Between a micro servo's lid and its bottom cover sits the piece that locates motor, potentiometer and gears. 20,000 a year. Origin on the output axis, z from the foot; mm.

- Bottom cover: joint z 4.5, 12.2 x 23, middle y 5.3. Pockets 1.5 wide, 0.85 deep, at x ±2.4 in its +y wall. Its ribs fill x 3.8 to 5.05 each side, y -2.7 to 7.3, up to z 10.1. Its tongue, 4.1 wide, stands under the lead in the -y wall, up to z 5.7.
- Lid: joint z 16.3, walls 1.0, posts 3.0 round the screws.
- Screws: 1.0, at x ±4.45, y -4.55 and 15.15.
- Motor: 10 x 8 over flats, y 11.625, front z 15.2, nose 3.6.
- Potentiometer: 8.6, flat 3.8 toward -y, z 11.8 to 15.2, shaft 1.36. Board beneath, 9.6 wide.
- Gear pin: 1.0, y 6.125, foot z 14.6; 25 N sideways, shared with the lid.
- Wheels: 9.24 on the pin from z 16.4; 9.83 on the shaft from z 17.4.
- Lead: 4.1 x 1.1, -y wall, z 6.1.

Everything hangs from one deck, so one ABS moulding fixes the centres of motor, gear pin and potentiometer. The deck's underside is at z 15.2, where motor and potentiometer both seat.

The motor's nose enters a 3.63 mm hole, which sets the gear centre. Its can has 0.15 mm of play in the pocket, so the two do not fight. The potentiometer's cup is 8.7 mm wide with a flat against turning, and four small ribs crush by 0.1 mm to hold it tight.

The gear pin is pressed into a 0.99 mm blind hole, 1.8 deep, with a boss below.

Above the joint a spigot, 0.8 high with 0.05 mm of play a side, centres the lid. The first wheel lies sunk in it, over 1.0 mm of deck. Small raised faces at z 16.4 and 17.4 carry the two gears, so the wheels themselves do not rub.

Two tabs key into the bottom cover. A notch 4.2 mm wide lets the lead out and closes on it from above at z 6.5.

The part in CadQuery (millimetres):

```python
"""Middle case."""

import math
import cadquery as cq

CASE_W, CASE_L, CASE_R = 12.2, 23, 0.8  # at the lower seam; the draft narrows it to 12.0 at the deck
WALL = 1.0
STEP = 0.3
DRAFT = 0.5
LEAD_IN = 0.3
SEAM_Z = 4.5
EAR_Z = 16.3
EAR_PITCH = 27.8
AXIS_TO_EAR = 8.6
CASE_Y = EAR_PITCH / 2 - AXIS_TO_EAR  # middle of the case
POST_INSET = 1.65  # the four case screws stand in the corners
POSTS = [(sx * (CASE_W / 2 - POST_INSET), CASE_Y + sy * (CASE_L / 2 - POST_INSET)) for sx in (-1, 1) for sy in (-1, 1)]
POST_D = 3.0
POST_HOLE = 1.1
COLUMN_D, COLUMNS = 3.1, POSTS[::2]  # solid round the screws at the output's end; the motor leaves no room at the other
TAB_X, TAB_W, TAB_H = 2.4, 1.4, 0.8  # two tabs across the lower seam
SPIGOT_H, SLIP = 0.8, 0.05  # the deck enters the top cover, with this play a side
MOTOR_PLAY, NOSE_PLAY = 0.15, 0.03  # a can 0.1 over size is still free in its pocket; its nose locates it
DECK_Z = EAR_Z - 1.1  # underside of the gear deck
STAGES = [(10, 45, 0.2), (11, 38, 0.25), (12, 37, 0.25), (9, 26, 0.35)]
CENTRES = [m * (small + large) / 2 for small, large, m in STAGES]
PIN_Y = CENTRES[3]
MOTOR_Y = PIN_Y + CENTRES[0]
PIN_D = 1.0
PIN_Z = 14.6
POT_SHAFT_D = 1.36
PLAY = 0.04
GRIP = 0.01  # push fit of the gear pin, which is shut in at both ends
CRUSH_R, CRUSH = 0.5, 0.1  # four ribs in the potentiometer's cup, and how far it crushes each
FIRST_T = 0.8
WHEEL_GAP = 0.2
FIRST_Z = DECK_Z + WALL + WHEEL_GAP
SECOND_Z = FIRST_Z + FIRST_T + WHEEL_GAP
WHEEL_ROOM, FIRST_ROOM, WAIST = 5.08, 4.85, 5.2  # radii kept free in the cover and in the deck, and the gap in the spigot's sides
MOTOR_D = 10
MOTOR_FLATS = 8
MOTOR_NOSE = 3.6
POT_D = 8.6
POT_H = 3.4
POT_KEY = 3.8
POT_Z, SEAT_H = DECK_Z - POT_H, 2.2
DECK_BORES = [(0, POT_SHAFT_D + PLAY, LEAD_IN), (MOTOR_Y, MOTOR_NOSE + NOSE_PLAY, 0.2)]  # y, diameter, lead-in
RIB_X = 3.8
RIB_T = 1.2
NOTCH_W, LEAD_Z, LEAD_GAP = 4.2, 6.1, 0.8  # the lead leaves here, pinched between the middle case and a tongue of the bottom cover
LEAN = math.tan(math.radians(DRAFT))


def level(z, y=0.0):
    return cq.Workplane("XY", origin=(0, y, z))


def case_room(inset=0.0):
    """The room inside the case's walls, less the four screw posts."""
    return (
        cq.Sketch()
        .push([(0, CASE_Y)])
        .rect(CASE_W - 2 * (WALL + inset), CASE_L - 2 * (WALL + inset))
        .reset()
        .push(POSTS)
        .circle(POST_D / 2 + inset, mode="s")
        .reset()
        .circle(WHEEL_ROOM - inset)
        .clean()
    )


def lower_room():
    """The room of the motor and the servo board, at the lower seam."""
    return (
        cq.Sketch()
        .push([(0, CASE_Y)])
        .rect(CASE_W - 2 * WALL, CASE_L - 2 * WALL)
        .reset()
        .vertices()
        .fillet(0.3)
        .reset()
        .push(COLUMNS)
        .circle(COLUMN_D / 2, mode="s")
        .reset()
    )


def drafted_wall(x, y, width, length, z, rise):
    """A block of the given size at z, which the draft makes thicker upwards."""
    more = 2 * rise * LEAN
    return (
        cq.Workplane("XY", origin=(x, y, z))
        .rect(width, length)
        .workplane(offset=rise)
        .rect(width + more, length + more)
        .loft()
    )


deck, cup_z, ledge_z = EAR_Z + SPIGOT_H, DECK_Z - SEAT_H, POT_Z + STEP
end, clear = CASE_Y + CASE_L / 2, 2 * (POST_INSET + POST_HOLE)

outline = cq.Sketch().rect(CASE_W, CASE_L).vertices().fillet(CASE_R).reset()
spigot = case_room(SLIP)
case = (
    level(SEAM_Z, CASE_Y)
    .placeSketch(outline)
    .extrude(EAR_Z - SEAM_Z, taper=DRAFT)
    .union(level(EAR_Z).placeSketch(spigot).extrude(SPIGOT_H - LEAD_IN))
    .union(level(deck - LEAD_IN).placeSketch(spigot).extrude(LEAD_IN, taper=45))
    # the first wheel lies sunk in the spigot
    .cut(level(EAR_Z, PIN_Y).rect(CASE_W, WAIST).extrude(SPIGOT_H))
    .cut(level(DECK_Z + WALL, PIN_Y).circle(FIRST_ROOM).extrude(deck - DECK_Z))
    .cut(level(SEAM_Z).placeSketch(lower_room()).extrude(DECK_Z - SEAM_Z, taper=DRAFT))
)

# above the servo board the walls thicken, and a partition guides the motor
ledges = [
    (0, CASE_Y - CASE_L / 2 + WALL + STEP / 3, CASE_W - clear, 2 * STEP),
    (-(CASE_W / 2 - WALL - STEP / 3), CASE_Y, 2 * STEP, CASE_L - clear),
    (CASE_W / 2 - WALL - STEP / 3, CASE_Y, 2 * STEP, CASE_L - clear),
    (0, MOTOR_Y - (MOTOR_FLATS + RIB_T) / 2, CASE_W - WALL, RIB_T),
]
for x, y, width, length in ledges:
    case = case.union(drafted_wall(x, y, width, length, DECK_Z, ledge_z - DECK_Z))

# the potentiometer's cup and the pin's boss
case = (
    case.union(level(cup_z).circle(POT_D / 2 + RIB_T).extrude(SEAT_H))
    # solid from the cup to the walls and screw columns
    .union(level(cup_z, -POT_KEY).rect(CASE_W - WALL, COLUMN_D).extrude(SEAT_H))
    .union(level(cup_z, PIN_Y - 0.3).rect(PIN_D + 2 * WALL, PIN_D + 2 * WALL).extrude(SEAT_H))
    .union(level(cup_z, end - WALL).rect(CASE_W - clear, 2 * STEP).extrude(SEAT_H))
)

for s in (-1, 1):
    # the side walls follow the motor's can
    case = case.union(
        drafted_wall(
            s * (RIB_X + CASE_W / 2 - WALL / 2) / 2,
            MOTOR_Y - MOTOR_FLATS / 4,
            CASE_W / 2 - WALL / 2 - RIB_X,
            MOTOR_FLATS / 2,
            SEAM_Z,
            DECK_Z - SEAM_Z,
        )
    )
    tab = (
        level(SEAM_Z - TAB_H, end - (WALL + STEP) / 2)
        .center(s * TAB_X, 0)
        .rect(TAB_W, WALL + STEP)
        .extrude(TAB_H)
    )
    case = case.union(tab)
    # the tabs run on inside, as guides for the motor's flat
    case = case.union(drafted_wall(s * TAB_X, end - WALL, TAB_W, 2 * STEP, SEAM_Z, cup_z - SEAM_Z))

motor_h = DECK_Z - SEAM_Z + TAB_H
more = MOTOR_PLAY + 2 * motor_h * LEAN
motor = (
    level(SEAM_Z - TAB_H, MOTOR_Y)
    .circle((MOTOR_D + more) / 2)
    .extrude(motor_h, taper=DRAFT)
    .intersect(
        level(SEAM_Z - TAB_H, MOTOR_Y)
        .rect(2 * MOTOR_D, MOTOR_FLATS + more)
        .extrude(motor_h, taper=DRAFT)
    )
)
case = case.cut(motor)

# a round with one flat
cup_r = POT_D / 2 + SLIP
flat_x = math.sqrt(cup_r**2 - POT_KEY**2)
cup = (
    level(cup_z)
    .moveTo(flat_x, -POT_KEY)
    .threePointArc((0, cup_r), (-flat_x, -POT_KEY))
    .close()
    .extrude(SEAT_H)
)
case = (
    case.cut(cup)
    .union(level(cup_z).polarArray(POT_D / 2 - CRUSH + CRUSH_R, 45, 360, 4).circle(CRUSH_R).extrude(SEAT_H))
    .cut(cq.Solid.makeCone(POT_D / 2 + 0.3, POT_D / 2 - 0.3, 0.6, pnt=cq.Vector(0, 0, cup_z)))
)

# thrust face of the first gear
case = (
    case.union(level(FIRST_Z - WHEEL_GAP, PIN_Y).circle(PIN_D / 2 + WALL).extrude(WHEEL_GAP))
    .copyWorkplane(level(FIRST_Z))
    .pushPoints([(0, PIN_Y)])
    .cskHole(PIN_D - GRIP, PIN_D + 2 * LEAD_IN, 90, depth=FIRST_Z - PIN_Z)
)

# thrust face of the second gear, cut back round the first wheel
thrust = (
    level(deck)
    .circle(POT_SHAFT_D / 2 + RIB_T)
    .extrude(SECOND_Z - deck)
    .cut(level(deck, PIN_Y).circle(FIRST_ROOM).extrude(SECOND_Z - deck))
)
case = case.union(thrust)

for y, bore, lead_in in DECK_BORES:
    case = case.cut(level(DECK_Z, y).circle(bore / 2).extrude(SECOND_Z - DECK_Z))
    case = case.cut(cq.Solid.makeCone(bore / 2 + lead_in, bore / 2, lead_in, pnt=cq.Vector(0, y, DECK_Z)))

case = case.copyWorkplane(level(EAR_Z)).pushPoints(POSTS).hole(POST_HOLE, EAR_Z - SEAM_Z)
case = case.cut(
    level(SEAM_Z, CASE_Y - CASE_L / 2).rect(NOTCH_W, 2.4 * WALL).extrude(LEAD_Z + LEAD_GAP / 2 - SEAM_Z)
)

result = case
```
